Design the inboard half of the joint at which a spraying drone's arm folds down by hand. Take the seam plane and the arm's axis as datum.

- Inboard, it grips a 40 mm round root that ends 10 mm from the seam, and must come off again. The root has a 3.4 mm hole on top, 24 mm from the seam.
- The pivot is a 6 mm bolt, 6 mm inboard and 31 mm below the axis. The outer half's knuckle, with its bushes, is 36.96 mm wide.
- The fold ends at 100 degrees, when the outer half's heel meets a flat 22.5 mm below the axis.
- A latch lever rests 32 mm up and turns on an M5 shoulder screw, upright on the seam. Its groove for end stops is 3.2 mm wide, 2 mm deep and 6.7 mm from the screw's axis. Its skirt hangs 4 mm lower and comes within 8.5 mm of that axis. The outer half clears a 5.3 mm radius round the same axis, widening to 7.7 mm on each side at the seam.
- Three leads, up to 4.5 mm thick, pass through and bend down when folded.
- Flight presses the seam shut with 87 N m.
- Outdoor use; 600 a year.

Thrust closes the seam, so the flange face takes the push and the ears take the pull: 87 N m over 53.5 mm is 1.6 kN, or 0.8 kN an ear. Each ear is 6.5 mm thick and 12 mm deep. At its foot, 8.5 mm above the pivot, it sees 800 x 8.5 / 156 = 44 MPa.

I mill it from 6061-T6, because bore, ears and post must agree closely, and anodise it.

The body is an octagon 45 mm across flats, whose lower flat stops the heel. A 40.1 mm bore takes 47 mm of root. A 28 mm slit and two M4 screws pinch it, and an M3 screw on top locates it.

A 10 mm post stands on the seam, tapped M5 for the lever's screw. A 3 mm tooth beside it rises 1.8 mm higher into the lever's groove. The 33 mm mouth is flared below, where the leads bend.

The part in FreeCAD (millimetres):

```python
"""Fixed hinge."""

import math
import FreeCAD as App
import Part
from FreeCAD import Vector

PIVOT_X, PIVOT_Z = -6, -31
TUBE_D = 40
SLIP, LEAD_IN = 0.1, 0.8                       # a slit clamp's bore is so much wider than its tube, and chamfered so deep
CLEAR = {3: 3.4, 4: 4.5, 5: 5.5, 6: 6.6}
HINGE_L, HINGE_AF, HINGE_W = 57, 45, 50
FIXED_FLANGE, FIXED_SEAT, FIXED_MOUTH = 12, 10, 33
FLARE, FLARE_DROP = 2, 4.5                                             # the mouth is flared below, where the leads bend over it
LUG_X, LUG_Y, LUG_L, LUG_H, LUG_OUT, LUG_R = 49, 27, 10, 14, 31.5, 4
SLIT_W, SLIT_L, LOCATOR_X = 1.5, 28, 24
EAR_GAP = 37
EAR_FOOT, EAR_R, EAR_FILLET = -41, 5.5, 2.2
PIVOT_D = 6
POST_D, POST_FROM, POST_TO, POST_FILLET = 10, 17, 32, 2.2
STOP_R = 6.7
STOP_D = 3
STOP_H = 1.8
UP, DOWN = Vector(0, 0, 1), Vector(0, 0, -1)
OUT, ACROSS = Vector(1, 0, 0), Vector(0, 1, 0)


def sin(degrees):
    return math.sin(math.radians(degrees))


def cos(degrees):
    return math.cos(math.radians(degrees))


def tan(degrees):
    return math.tan(math.radians(degrees))


def polar(radius, angle, across=0):
    return radius * cos(angle) - across * sin(angle), radius * sin(angle) + across * cos(angle)


def mirrored(points):
    """A closed outline from its right half."""
    return [*points, *[(-x, y) for x, y in reversed(points) if abs(x) > 1e-6]]


def prism(points, length):
    """Extrudes an outline in the YZ plane back from x = 0."""
    corners = [Vector(0, y, z) for y, z in points]
    return Part.Face(Part.makePolygon(corners + corners[:1])).extrude(OUT * -length)


def rod(diameter, start, way, length):
    return Part.makeCylinder(diameter / 2, length, Vector(*start), way)


def slab(xs, ys, zs):
    return Part.makeBox(*(abs(b - a) for a, b in (xs, ys, zs)), Vector(min(xs), min(ys), min(zs)))


def holes(diameter, mouths, way, depth):
    return [rod(diameter, mouth, way, depth) for mouth in mouths]


def lead_in(diameter, mouth, way, size=LEAD_IN):
    """Chamfers the mouth of a bore that runs along way."""
    return Part.makeCone(diameter / 2 + size, diameter / 2 - 0.5, size + 0.5, Vector(*mouth), way)


FLAT = HINGE_AF / 2
FACET = FLAT * tan(22.5)


def hinge_clamp(half, way, seat_at):
    """The slit far end of a hinge half: two pinch lugs, the tube's seat and a locating screw."""
    lugs = slab((way * LUG_X - LUG_L / 2, way * LUG_X + LUG_L / 2), (-LUG_OUT, LUG_OUT), (-LUG_H / 2, LUG_H / 2))
    lugs = lugs.makeFillet(LUG_R, [e for e in lugs.Edges if e.BoundBox.ZLength > LUG_H / 2])
    half = half.fuse(lugs).removeSplitter()
    half = half.cut(rod(TUBE_D + SLIP, (way * HINGE_L, 0, 0), OUT * -way, HINGE_L - seat_at))
    half = half.cut(lead_in(TUBE_D + SLIP, (way * HINGE_L, 0, 0), OUT * -way))
    half = half.cut(slab((way * HINGE_L, way * (HINGE_L - SLIT_L)), (-LUG_OUT, LUG_OUT), (-SLIT_W / 2, SLIT_W / 2)))
    pinches = [(way * LUG_X, side * LUG_Y, 0) for side in (-1, 1)]
    screws = holes(CLEAR[4], pinches, UP, LUG_H)
    screws += holes(4, pinches, DOWN, LUG_H)
    screws += holes(3, [(way * LOCATOR_X, 0, FLAT)], DOWN, 5)
    for screw in screws:
        half = half.cut(screw)
    return half


half = prism([polar(FLAT, 45 * i, FACET) for i in range(8)], HINGE_L)

# flange with the two ears
flange = prism(mirrored([(EAR_GAP / 2, -FLAT), (EAR_GAP / 2, EAR_FOOT), (HINGE_W / 2, EAR_FOOT), (HINGE_W / 2, FACET), (HINGE_W / 2 - FLAT + FACET, FLAT)]), FIXED_FLANGE)
hollows = [e for e in flange.Edges
           if abs(abs(e.CenterOfMass.y) - EAR_GAP / 2) < 1e-3 and abs(e.CenterOfMass.z + FLAT) < 1e-3]
flange = flange.makeFillet(EAR_FILLET, hollows)
feet = [e for e in flange.Edges
        if abs(e.CenterOfMass.z - EAR_FOOT) < 1e-3 and e.BoundBox.XLength < 1e-3]
flange = flange.makeFillet(EAR_R, feet)
half = half.fuse(flange).removeSplitter()

# foot of the post, filleted into the flange's face
post_r = POST_D / 2
reach = post_r + POST_FILLET
fillet_y = math.sqrt(reach ** 2 - POST_FILLET ** 2)
touch_x, touch_y = POST_FILLET * post_r / reach, fillet_y * post_r / reach
turn = 180 + math.degrees(math.atan2(fillet_y, POST_FILLET)) / 2
mid_x, mid_y = POST_FILLET + POST_FILLET * cos(turn), fillet_y + POST_FILLET * sin(turn)
z = POST_FROM
foot = Part.Wire([
    Part.makePolygon([Vector(0, fillet_y, z), Vector(0, POST_D, z), Vector(-POST_D, POST_D, z),
                      Vector(-POST_D, -POST_D, z), Vector(0, -POST_D, z), Vector(0, -fillet_y, z)]),
    Part.Arc(Vector(0, -fillet_y, z), Vector(mid_x, -mid_y, z), Vector(touch_x, -touch_y, z)).toShape(),
    Part.Arc(Vector(touch_x, -touch_y, z), Vector(post_r, 0, z), Vector(touch_x, touch_y, z)).toShape(),
    Part.Arc(Vector(touch_x, touch_y, z), Vector(mid_x, mid_y, z), Vector(0, fillet_y, z)).toShape(),
])
half = half.fuse(Part.Face(foot).extrude(UP * (FLAT - POST_FROM))).removeSplitter()

# post and its stop tooth
flank = math.degrees(math.acos((STOP_D - POST_D) / 2 / STOP_R))
(post_x, post_y), (tooth_x, tooth_y) = polar(POST_D / 2, flank), polar(STOP_D / 2, flank)
a, b = Vector(post_x, post_y, FLAT), Vector(tooth_x - STOP_R, tooth_y, FLAT)
c, d = Vector(tooth_x - STOP_R, -tooth_y, FLAT), Vector(post_x, -post_y, FLAT)
post = Part.Wire([
    Part.LineSegment(a, b).toShape(),
    Part.Arc(b, Vector(-STOP_R - STOP_D / 2, 0, FLAT), c).toShape(),
    Part.LineSegment(c, d).toShape(),
    Part.Arc(d, Vector(POST_D / 2, 0, FLAT), a).toShape(),
])
half = half.fuse(Part.Face(post).extrude(UP * (POST_TO - FLAT))).removeSplitter()
half = half.fuse(rod(STOP_D, (-STOP_R, 0, POST_TO), UP, STOP_H)).removeSplitter()

half = hinge_clamp(half, -1, FIXED_SEAT)
half = half.cut(rod(FIXED_MOUTH, (0, 0, 0), OUT * -1, FIXED_SEAT))
half = half.cut(lead_in(FIXED_MOUTH - 2 * FLARE_DROP, (0, 0, -FLARE_DROP), OUT * -1, FLARE))
half = half.cut(rod(5, (0, 0, POST_TO), DOWN, POST_TO))
half = half.cut(rod(PIVOT_D, (PIVOT_X, -HINGE_W / 2, PIVOT_Z), ACROSS, HINGE_W))

result = half.removeSplitter()
Part.show(result)
```
